Needed: a closure for the bottom of a tubular carbon filter block, which also carries the block at the right height in its cartridge.

With z = 0 at the block's lower end, the block is 42 mm in outside diameter with a 14 mm bore. The cartridge's floor is at z = -16.7. On it stands a round socket, 17.4 mm inside and 6 mm high, with a chamfered mouth. The housing round the block is 52 mm in bore, and water must pass down between.

Unfiltered cold water surrounds the part at up to 6.9 bar, while the block's bore may be at no pressure. None may enter except through the carbon. The part stays on the block for life. Two go into each unit, 100,000 a year.

The 14 mm bore is the only place where the closure spans a gap. A 2 mm disc there, clamped at its edge, sees 0.75 × 0.69 × 7² / 2² = 6.3 MPa from the full 6.9 bar, which ABS carries. ABS also takes hot-melt adhesive well, and the glue is the seal. A 6 mm skirt with 0.35 mm of glue room all round gives it a long path, and a chamfer at the mouth guides the block in.

Below the disc a tube, 17 mm across at its root, reaches down to the floor at z = -16.7. Draft brings it to 16.7 at the tip, so it drops easily into the 17.4 socket. A tube rather than a solid peg keeps the walls at about 2 mm throughout, so nothing sinks.

The skirt is 46.7 mm across, which leaves over 2.5 mm a side for the water. Everything draws in one direction, so the injection mould needs no slides.

The part in OpenSCAD (millimetres):

```openscad
// Blind cap.

$fn = 96;

DRAFT = 0.6;
LEAD_IN = 0.8;
LEAD_IN_L = 1.5;
CORE_R = 8.5;
CARBON_BASE = -219;
DOME_T = 4.4;
DOME_LIFT = 0.4;
BLOCK_R = 21;
BLOCK_TOP = -15;
BLOCK_L = 182;
END_T = 2;
END_SKIRT = 6;
GLUE = 0.35;
eps = 0.01;

function lean(height, angle = DRAFT) = abs(height) * tan(angle);

// A solid of revolution about Z through [radius, height] points.
module turned(points) {
    rotate_extrude() polygon(points);
}

// A drafted ring with those radii at its root, which sinks by eps into the part above.
module tube(bore_r, outer_r, root, tip) {
    e = lean(tip - root);
    turned([
        [bore_r, root + eps],
        [outer_r, root + eps],
        [outer_r, root],
        [outer_r - e, tip],
        [bore_r + e, tip],
        [bore_r, root]
    ]);
}

function socket_floor(base) = base + DOME_LIFT + DOME_T + 0.5;

// The disc and skirt that are bonded over an end of the carbon block, at z = 0.
module end_cup(way) {
    r = BLOCK_R + GLUE;
    edge = -way * END_SKIRT;
    turned([
        [0, 0],
        [r, 0],
        [r + 0.1, edge + way * LEAD_IN_L],
        [r + LEAD_IN, edge],
        [r + END_T, edge],
        [r + END_T - 0.15, way * END_T],
        [0, way * END_T]
    ]);
}

module cap() {
    union() {
        end_cup(-1);
        tube(CORE_R - END_T, CORE_R, -END_T, socket_floor(CARBON_BASE) - BLOCK_TOP + BLOCK_L);
    }
}

cap();
```
